Two small rubber tyres drive a toy robot straight from its motor shafts. The hub joins tyre and shaft; 8,000 are needed a year.

Measured along the shaft from the motor's face:

- The shaft is 1.5 mm across and ends at 8 mm. From 3 to 7 mm it has eight knurled ridges, 1.65 mm across the crests.
- The motor's bush, 4 mm across, stands out to 0.8 mm and must not rub.
- The tyre runs from 2.3 to 9.3 mm. It is 10 mm across with a 4.6 mm bore, is stretched on from the free end and must not creep toward the motor.
- The hub may not stand out beyond the tyre's free end, whose rim runs on the floor.
- Torque up to 1.1 mN m at a stall; about 4,200 rpm in running; the floor pushes 0.3 N toward the motor.
- Indoor use. The buyer fits it at a kitchen table with simple hand tools.

The knurl can do the holding if the hub is soft enough to let it cut in and tough enough not to split. PA6 does both, and 8,000 a year suits a small injection mould.

The bore is 1.45 mm: 0.05 mm tight on the plain shaft and 0.2 mm on the crests. It is blind and 6.7 mm deep, so the shaft bottoms and sets the hub's place, with its upper face at 8 - 6.7 = 1.3 mm, 0.5 mm clear of the bush.

A 5 mm body stretches the tyre's bore by 0.4 mm and leaves a wall of nearly 1.8 mm round the shaft. A collar, 6.5 mm across and 1 mm thick, stops the tyre against the floor's push. The body is 6.4 mm long under the collar and ends 0.6 mm inside the tyre. Chamfers of 0.3 mm lead the shaft into the bore and the tyre onto the body.

The model, in OpenSCAD:

```openscad
// Wheel hub. z runs down the shaft, away from the motor; z = 0 is where the tyre meets the collar, 2.3 mm from the motor's face.

$fn = 96;

SHAFT_D = 1.5;
HUB_D = 5;
HUB_COLLAR = [6.5, 1];  // diameter, thickness
HUB_LENGTH = 6.4;  // under the collar
HUB_BORE_DEPTH = 6.7;  // the shaft bottoms with the collar 0.5 from the bush
HUB_PRESS = 0.05;  // on the plain shaft; the knurl's crests cut in by 0.2
LEAD_IN = 0.3;

module hub() {
    bore_r = (SHAFT_D - HUB_PRESS) / 2;
    bottom = -HUB_COLLAR[1];

    rotate_extrude()
        polygon([
            // collar
            [bore_r + LEAD_IN, bottom],
            [HUB_COLLAR[0] / 2, bottom],
            [HUB_COLLAR[0] / 2, 0],
            // hub
            [HUB_D / 2, 0],
            [HUB_D / 2, HUB_LENGTH - LEAD_IN],
            [HUB_D / 2 - LEAD_IN, HUB_LENGTH],
            [0, HUB_LENGTH],
            // blind bore
            [0, bottom + HUB_BORE_DEPTH],
            [bore_r, bottom + HUB_BORE_DEPTH],
            [bore_r, bottom + LEAD_IN]
        ]);
}

hub();
```
